A small swivel caster needs an axle for its wheel. The fork's legs are 2.5 mm sheet with their inner faces 21 mm apart, and have 9 mm holes in line. The wheel's hub between them is 20.2 mm long with a 9 mm bore, and turns on the axle.

The caster sits under the rear of a floor jack. At full lift, with the car on the rear edge of the saddle, it carries 7 kN and rolls slowly over short distances. Outside each leg there are 5 mm of room. The axle is never taken out again, must not work loose, and must not pinch the legs onto the hub. Expect wet floors. There are two casters to a jack, so 40,000 axles a year.

Since it never comes out, a rivet is the cheapest axle: no thread, nut or clip. It is cold headed from C10C, which is soft enough to form the second head over the fork, and zinc plated beforehand.

The shank is 8.8 mm, free in the 9 mm holes. Two sections share the load: 3,500 / 60.8 = 58 MPa in shear. Each leg sees 3,500 / (8.8 x 2.5) = 160 MPa. Bending weighs more. With the load even along the hub, it is 3,500 x (11.75 - 5.05) = 23,450 N mm, or 350 MPa on the shank's 66.9 mm³, and soft C10C yields at about 250 MPa. The shank won't fold, since that takes 250 x 8.8³ / 6 = 28,400 N mm, and as it bows the load moves out to the hub's ends, which reach to within 0.4 mm of the legs. But the full load can leave it bent by a few hundredths of a millimetre, which the hub's 0.2 mm of play takes up.

The heads are 11 mm in diameter and 2.2 mm thick, inside the room given. They stand 26 mm apart, exactly the width over the legs, and the riveting force has to be set so that the legs aren't drawn in. A shallow cone in one end is the mark of the riveting punch.

The model, in FreeCAD:

```python
"""Caster rivet."""

import FreeCAD as App
import Part
from FreeCAD import Vector

EDGE = 0.8  # twice the chamfer of the heads
PLAY = 0.2
ROLLER_BORE = 9
FORK_T = 2.5
FORK_IN = 10.5
RIVET_HEAD_D, RIVET_HEAD_T = 11, 2.2


def ring(inside, outside, height, base):
    return Part.makeCylinder(outside / 2, height, base).cut(
        Part.makeCylinder(inside / 2, height, base)
    )


half = FORK_IN + FORK_T
rivet = Part.makeCylinder(
    RIVET_HEAD_D / 2, 2 * (half + RIVET_HEAD_T), Vector(0, 0, -half - RIVET_HEAD_T)
)
rims = [e for e in rivet.Edges if isinstance(e.Curve, Part.Circle)]
rivet = rivet.makeChamfer(EDGE / 2, rims)
groove = ring(ROLLER_BORE - PLAY, RIVET_HEAD_D + 2, 2 * half, Vector(0, 0, -half))
# left by the riveting punch
punch = Part.makeCone(1.5, 3, 3, Vector(0, 0, half + RIVET_HEAD_T - 3 / 2))

result = rivet.cut(groove).cut(punch)
Part.show(result)
```
